Ledge for the terminal board in an alternator's connection box; one on each side of the box.

- The box's side is flat steel sheet, 2 mm thick. Its inner face is the datum.
- The board is 12 mm laminate, 255 mm long, and lies level. Its edge is 12 mm from the datum.
- Two M6 bolts on each side come down through the board, 24 mm from the datum and 105 mm to each side of the board's middle. No nut can be held underneath.
- Wires rise through a 13.5 mm hole in the board. Its middle is 43 mm from the datum, and must stay free.
- Board, copper links and cable ends weigh about 5 kg; allow 2 g.
- Warm, dry, vibrating.
- 800 a year.

With no access below, the bolts need threads in the ledge itself, and that sets the thickness. Plate of 6 mm gives an M6 bolt six turns; the box's own 2 mm sheet, folded inward, would give two.

So it is a flat strip of S235, cut by laser, drilled and tapped. Its long edge is welded to the box's side, and it is painted with the box.

- **Width 34 mm:** the bolts stand 24 mm out, and 7 mm of metal remain beyond the thread. The wires' hole begins at 43 - 6.75 = 36 mm, so the strip ends 2 mm before it.
- **Length 255 mm:** it bears the board along its whole side.
- **Symmetry:** both holes lie 105 mm from the middle, so the same piece, turned round, serves the other side.

Load decides nothing here. 5 kg at 2 g are 100 N, or 50 N on each strip, and stress its root by less than 1 MPa.

The model, in CadQuery:

```python
"""Board bracket."""

import cadquery as cq

SHEET = 2  # the box's side
BOTH = (1, -1)
BOX_HALF = 170
BOARD_HALF = 156
BOARD_Y = (-95, 160)
BOARD_BRACKET_T = 6
BOARD_BOLTS = [(s * (BOARD_HALF - 12), sum(BOARD_Y) / 2 + k * 105) for s in BOTH for k in BOTH]


def make_board_bracket():
    """About the middle of the edge that is welded to the box's side, under the terminal board."""
    half, reach = (BOARD_Y[1] - BOARD_Y[0]) / 2, BOX_HALF - SHEET
    return (
        cq.Workplane("XY", origin=(-34 / 2, 0, -BOARD_BRACKET_T))
        .box(34, 2 * half, BOARD_BRACKET_T, centered=(True, True, False))
        .edges("|Z and <X")
        .fillet(5)
        .faces(">Z")
        .workplane(origin=(0, 0, 0))
        .pushPoints([(x - reach, y - sum(BOARD_Y) / 2) for x, y in BOARD_BOLTS if x > 0])
        .hole(6)
    )


result = make_board_bracket()
```
